- Steps a vacuum duct down from a large tube to a smaller one on the same level axis.
- Large tube: 206 mm outside, 200 inside, cut square. Its end is the datum.
- Small tube: 156 mm outside, 150 inside. It starts at the datum and runs on, away from the large tube.
- A gate valve and a cryopump hang on the small tube, with no support of their own: 35 kg, centred about 0.5 m beyond the datum.
- Air pressure also pushes the small tube inward with π/4 × 0.156² × 101,325 = 1.9 kN.
- Both tubes are 316L and electropolished. Inside is 10⁻¹⁰ mbar; the line is baked at 200 °C.
- 8 a year.

A flat ring is the simplest step between two coaxial tubes. At eight a year a spun or pressed cone would need a tool of its own, while a ring comes straight off the laser. It is 316L, like the tubes to which it is welded.

The outside is 206 mm, level with the large tube, whose end it lies on. The hole is 156.3 mm, so the small tube slides through with 0.3 mm of room and ends flush with the inner face.

Thickness is set by the hanging pump. Its 172 N·m puts 172,000 / (π × 78²) = 9 N/mm on the hole's edge, and air pressure adds 4. Taken as a cantilever over the 23.5 mm to the large tube's wall, an 8 mm plate sees 13 × 23.5 / (8² / 6) = 29 MPa. On the same cautious sum, the tubes' own 3 mm would come to about 200 MPa, more than the 170 MPa at which 316L yields.

The part in OpenSCAD (millimetres):

```openscad
// Duct plate.

$fn = 192;

cf160_tube = 156;
cf200_tube = 206;
wall_fit = 0.3;  // on diameter: each hole in a wall is bored to its own tube, as measured, with this much room
duct_plate_t = 8;
eps = 0.01;

od = cf200_tube;
bore_d = cf160_tube + wall_fit;

difference() {
    cylinder(d = od, h = duct_plate_t);
    translate([0, 0, -eps])
        cylinder(d = bore_d, h = duct_plate_t + 2 * eps);
}
```
